A balancing robot is carried by one hand. Between its two side cases run two cross tubes, and the part wanted is the handle on them, which also holds two switches. Datum: hip axis, x back, y up, z from the robot's middle.

1. Tubes: 20 mm across, along z, at (−70.5,131) and (60,144). The handle must not slide on them.
2. A snatched lift pulls 180 N upward at (0,153).
3. Main switch: M12 thread, head of 20 mm, pressed from the left; it needs 20 mm of depth and a 14 mm nut.
4. Stop button: M16 thread, with a 30 mm mushroom 20 mm tall, pressed from behind; it needs 26 mm of depth and a 19 mm nut. The shells reach to about x 84 and must meet the floor before the button does.
5. Five a year, used indoors.

An arch with two rings, a switch room and a button housing is one print in PA12 powder. It slides onto the tubes through 20.3 mm rings, and a set screw in a boss on the rear ring keeps it from sliding. The front ring is open at its top; the gap is 15.6 mm, so the 20 mm tube can't leave by it, and the lift bears on the ring's lower half.

The grip is 20 mm wide and 15 tall, hollow inside with skins of 2.5 to 3 mm. The opening under it is about 22 mm long, widening to 62, which takes only two or three fingers. Between the tubes the lift bends it with 180 x 70.5 x 60 / 130.5 = 5,800 N mm. On 594 mm³ that is 10 MPa, well within nylon's strength. The hollow runs into the switch's room, which is open on the right, so the powder leaves there and the nut can be reached.

The stop button sits in a round pod that hangs on a web under the rear ring. The pod's face is at x 62, which puts the mushroom's face at 82, inside the shells.

The part in OpenSCAD (millimetres):

```openscad
// Spine. The arch between the side cases: a handle that carries the main switch and the stop button.

$fn = 96;
eps = 0.01;

TUBE_D = 20;
TUBES = [[-70.5, 131], [60, 144]];
SPINE_W = 20;
SWITCH = [-30, 146];
BUTTON = [62, 113];
BUTTON_D = 16;
POD_D = 30;
POD_L = 16;
POD_T = 3;
// Each corner: x, y, fillet radius
SPINE = [
    [-68, 118, 0], [-63, 139, 0], [-56, 141, 6], [-42, 158, 12],
    [-17, 168, 12], [35, 168, 12], [66, 156, 12], [72, 130, 0],
    [54, 131, 0], [30, 153, 12], [-4, 153, 12], [-16, 131, 0]
];
INSERT_M4 = 5;

front = TUBES[0];
rear = TUBES[1];

function xy(p) = [p[0], p[1]];
function unit(v) = v / norm(v);

// The points that replace corner b, between a and c, by an arc of radius r
function corner(a, b, c, r) =
    r == 0 ? [b] :
    let (
        u = unit(a - b),
        v = unit(c - b),
        half = acos(u * v) / 2,
        centre = b + unit(u + v) * r / sin(half),
        start = b + u * r / tan(half) - centre,
        from = atan2(start[1], start[0]),
        turn = (180 - 2 * half) * sign(cross(b - a, c - b)),
        steps = ceil(abs(turn) * $fn / 360) + 1
    )
    [for (i = [0:steps]) centre + r * [cos(from + turn * i / steps), sin(from + turn * i / steps)]];

function rounded(points) =
    let (n = len(points))
    [for (i = [0:n - 1])
        each corner(xy(points[(i + n - 1) % n]), xy(points[i]), xy(points[(i + 1) % n]), points[i][2])];

// The outline that a cord takes round circles (x, y, r).
module wrap(circles) {
    hull()
        for (c = circles)
            translate(xy(c)) circle(c[2]);
}

// Round bosses, or holes, from z0 to z1.
module rods(places, d, z0, z1) {
    for (p = places)
        translate([p[0], p[1], z0]) cylinder(d = d, h = z1 - z0);
}

// The same along x, from x0 to x1, centred on z = 0.
module rod_x(y, d, x0, x1) {
    translate([x0, y, 0]) rotate([0, 90, 0]) cylinder(d = d, h = x1 - x0);
}

// Chamfers at both ends of a hole through the spine's width.
module lead_in(places, d, size = 0.5) {
    for (p = places, way = [0, 1])
        translate(p)
            mirror([0, 0, way])
                translate([0, 0, SPINE_W / 2 - size - eps])
                    cylinder(r1 = d / 2 - eps, r2 = d / 2 + size + eps, h = size + 2 * eps);
}

module side() {
    difference() {
        union() {
            polygon(rounded(SPINE));
            for (p = [front, rear])
                translate(p) circle(TUBE_D / 2 + 3.5);
        }
        translate([front[0] - 4, front[1] + 16]) square([22, 21], center = true);
    }
}

// hollow; the powder leaves by the switch's room
module hollow() {
    wrap([[SWITCH[0], SWITCH[1], 8], [-16, 161, 4]]);
    wrap([[-16, 160.5, 5], [32, 160.5, 5]]);
    wrap([[32, 160.5, 5], [43, 152, 5]]);
    wrap([[SWITCH[0], SWITCH[1], 8], [-51, 130, 5], [-27, 134, 3]]);
}

difference() {
    union() {
        linear_extrude(SPINE_W, center = true) side();
        // Boss for the set screw
        rod_x(rear[1], 10, rear[0], rear[0] + TUBE_D / 2 + 7);
        // The button's pod hangs on a web under the rear ring
        translate([BUTTON[0] - POD_L, BUTTON[1], -SPINE_W / 2])
            cube([POD_L, rear[1] - BUTTON[1], SPINE_W]);
        rod_x(BUTTON[1], POD_D, BUTTON[0] - POD_L, BUTTON[0]);
    }
    linear_extrude(SPINE_W - 6, center = true) hollow();
    rod_x(rear[1], INSERT_M4, rear[0], rear[0] + TUBE_D / 2 + 7 + eps);
    rod_x(BUTTON[1], POD_D - 5, BUTTON[0] - 2 * POD_L, BUTTON[0] - POD_T);
    rod_x(BUTTON[1], BUTTON_D + 0.3, BUTTON[0] - POD_T - eps, BUTTON[0] + eps);
    rods([front, rear], TUBE_D + 0.3, -SPINE_W, SPINE_W);
    lead_in([front, rear], TUBE_D + 0.3);
    rods([SWITCH], 12.3, 0, SPINE_W);
    rods([SWITCH], 22.5, -SPINE_W, SPINE_W / 2 - 3);
}
```
